This bracket joins a robot arm's shoulder drive to the column's moving carriage. The drive stands on it and the arm hangs beneath. Datum: the shoulder's axis, y toward the column, z = 0 where the drive's housing sits.

- Drive: 76 across, spigot 60 x 2, four M4 screws and a 3 mm dowel on a 67 circle, the dowel foremost and midway between two screws. Its bearing rests at z = -2. Under that come a seal, 47 x 7, and a 35 shaft.
- Carriage: two plates end at y = 71, x = ±37, with M5 threads at z = 7 and -43 and a 4 mm dowel at z = -18.
- The arm turns ±85° below, its top at z = -17, its rear 39 in radius. Rubber stops with M4 studs belong at x = ±42, z = -29.
- A cover is screwed on from below by M3 at (±40, 41).
- Load: 53 N m tipping with 151 N down; 34 N m drive torque.
- 25 a year.

Bearing seat and carriage face must be square to each other, so both are cut in one piece of 6061, milled in four set-ups, tumbled and anodised.

The arm leaves 17 mm under the drive. The plate takes 14 and leaves 3 of air. It starts as a 76 mm round under the drive and widens to 92 mm. At the cover's screws, its weakest place behind the drive, the moment is 53 + 151 x 0.041 = 59 N m, and the stress about 23 MPa, far below the metal's yield.

A wall 22 mm thick and 73 high meets the carriage plates. It reaches well below the plate, so that each side's two screws stand 50 mm apart. The arm's rear passes it by 10 mm, and the rubber stops screw into it. One dowel hole is round and the other a slot, since the carriage plates' spacing can stray.

CAD program (FreeCAD, mm):

```python
"""Yoke. Here z = 0 is the plate's underside, 14 below the brief's z = 0; x and y are the same."""

import math
import FreeCAD as App
import Part
from FreeCAD import Vector


class SADDLE:
    z = 545
    lug = 32


class CHEEK:
    t = 10
    screw_z = (62, 12)


class YOKE:
    z = 586
    t = 14
    half = 46.2
    flare = 8
    wall = (49, 71)
    wall_half = 48
    low = -44
    high = 29
    cover_screw = (40, 41)
    buffer = (42, -15)


class SIZE_17:
    od = 76
    seal = (47, 7)
    spigot = 60
    output = 35
    tie = 4
    tie_pcd = 67


SPIGOT = 2
TIE_SEAT = 8
DOWEL = (3, 8)
FRAME_DOWEL = (4, 12)
DOWEL_SLOT = 1
SLIP = 0.02
UP = Vector(0, 0, 1)
DOWN = Vector(0, 0, -1)
FRONT = Vector(0, -1, 0)
BACK = Vector(0, 1, 0)
PITCH = {4: 0.7}
CLEAR = {3: 3.4, 4: 4.5, 5: 5.5}
COUNTERBORE = {3: 6, 4: 8, 5: 10}


def polar(r, angle):
    return r * math.cos(math.radians(angle)), r * math.sin(math.radians(angle))


def ring(pcd, count, z, start=0):
    return [Vector(*polar(pcd / 2, start + k * 360 / count), z) for k in range(count)]


def both(points):
    """A right half's corners, and then their mirror images."""
    return [*points, *[(-x, *rest) for x, *rest in reversed(points)]]


def pair(x, y, z):
    return [Vector(x, y, z), Vector(-x, y, z)]


def upright_edges(shape, x, y, z):
    """The edges at (x, y) and (-x, y) whose middle is at z."""
    return [e for e in shape.Edges
            if Vector(abs(e.CenterOfMass.x), e.CenterOfMass.y, e.CenterOfMass.z).distanceToPoint(Vector(x, y, z)) < 0.001]


def tapped(m, depth, points, way):
    holes = []
    for p in points:
        holes.append(Part.makeCylinder(m / 2, depth, p, way))
        holes.append(Part.makeCylinder((m - PITCH[m]) / 2, depth + 3 * PITCH[m], p, way))
    return holes


def passing(m, depth, points, way, sunk):
    """Clearance holes from the heads' side, counterbored so deep."""
    holes = []
    for p in points:
        holes.append(Part.makeCylinder(CLEAR[m] / 2, depth, p, way))
        holes.append(Part.makeCylinder(COUNTERBORE[m] / 2, sunk, p, way))
    return holes


def dowelled(point, way, slip=False, dowel=FRAME_DOWEL):
    """A reamed hole that takes half a dowel, pressed or with play."""
    d, depth = dowel[0] + SLIP * slip, dowel[1] / 2 + slip
    return [Part.makeCylinder(d / 2, depth, point, way),
            Part.makeCylinder(d / 2 - 0.04, depth + 1, point, way)]  # the drill goes past the reamer


def dowel_slot(point, way):
    """A slot along x for the second dowel of a pair, so that their spacing may stray."""
    r, a = (FRAME_DOWEL[0] + SLIP) / 2, DOWEL_SLOT / 2
    p1, p2 = point + Vector(-a, 0, -r), point + Vector(a, 0, -r)
    p3, p4 = point + Vector(a, 0, r), point + Vector(-a, 0, r)
    wire = Part.Wire([
        Part.LineSegment(p1, p2).toShape(),
        Part.Arc(p2, point + Vector(a + r, 0, 0), p3).toShape(),
        Part.LineSegment(p3, p4).toShape(),
        Part.Arc(p4, point + Vector(-a - r, 0, 0), p1).toShape()])
    return Part.Face(wire).extrude(way * (FRAME_DOWEL[1] / 2 + 1))


def seat(d, mouth, floor, lead=0.5):
    """A bore down from its mouth, with a lead-in there."""
    return [Part.makeCylinder(d / 2, mouth - floor, Vector(0, 0, floor)),
            Part.makeCone(d / 2, d / 2 + lead, lead, Vector(0, 0, mouth - lead))]


def drive_seat(s, pad, low):
    """A link's seat for a drive: the housing's recess, the seal's bore and the way for the output shaft."""
    return [*seat(s.spigot, pad, pad - SPIGOT),
            *seat(s.seal[0], pad - SPIGOT, pad - SPIGOT - s.seal[1] - 1),
            Part.makeCylinder((s.output + 2) / 2, pad - low, Vector(0, 0, low))]


def tie_holes(s, pad, low):
    """The screws that draw a drive down on its link, and the dowel that takes its torque."""
    return [*passing(s.tie, pad - low, ring(s.tie_pcd, 4, low, 45), UP, sunk=pad - low - TIE_SEAT),
            *dowelled(ring(s.tie_pcd, 1, pad, -90)[0], DOWN, dowel=DOWEL)]


CHEEK_X = SADDLE.lug + CHEEK.t / 2
CHEEK_DOWEL_Z = sum(CHEEK.screw_z) / 2

y = YOKE
cheek_dowels = pair(CHEEK_X, y.wall[1], SADDLE.z - y.z + CHEEK_DOWEL_Z)
YOKE_HOLES = [
    *tie_holes(SIZE_17, y.t, 0),
    # cover
    *passing(3, y.t, pair(*y.cover_screw, 0), UP, sunk=3),
    # cheeks
    *passing(5, y.wall[1] - y.wall[0], [p for z in CHEEK.screw_z for p in pair(CHEEK_X, y.wall[0], SADDLE.z - y.z + z)], BACK, sunk=6),
    # cheek's dowel
    *dowelled(cheek_dowels[0], FRONT, slip=True),
    dowel_slot(cheek_dowels[1], FRONT),
    # buffers
    *tapped(4, 12, pair(y.buffer[0], y.wall[0], y.buffer[1]), BACK)]

r = SIZE_17.od / 2
sides = Part.makePolygon([Vector(*p, 0) for p in both([(r, 0), (r, y.flare), (y.half, 2 * y.flare), (y.half, y.wall[0])])])
nose = Part.Arc(Vector(-r, 0, 0), Vector(0, -r, 0), Vector(r, 0, 0)).toShape()
plate = Part.Face(Part.Wire(sides.Edges + [nose])).extrude(Vector(0, 0, y.t))
plate = plate.makeFillet(10, upright_edges(plate, r, y.flare, y.t / 2))
plate = plate.makeFillet(4, upright_edges(plate, y.half, 2 * y.flare, y.t / 2))

wall = Part.makeBox(2 * y.wall_half, y.wall[1] - y.wall[0], y.high - y.low, Vector(-y.wall_half, y.wall[0], y.low))
yoke = plate.fuse(wall).removeSplitter()
for tool in drive_seat(SIZE_17, y.t, 0) + YOKE_HOLES:
    yoke = yoke.cut(tool)

result = yoke
Part.show(result)
```
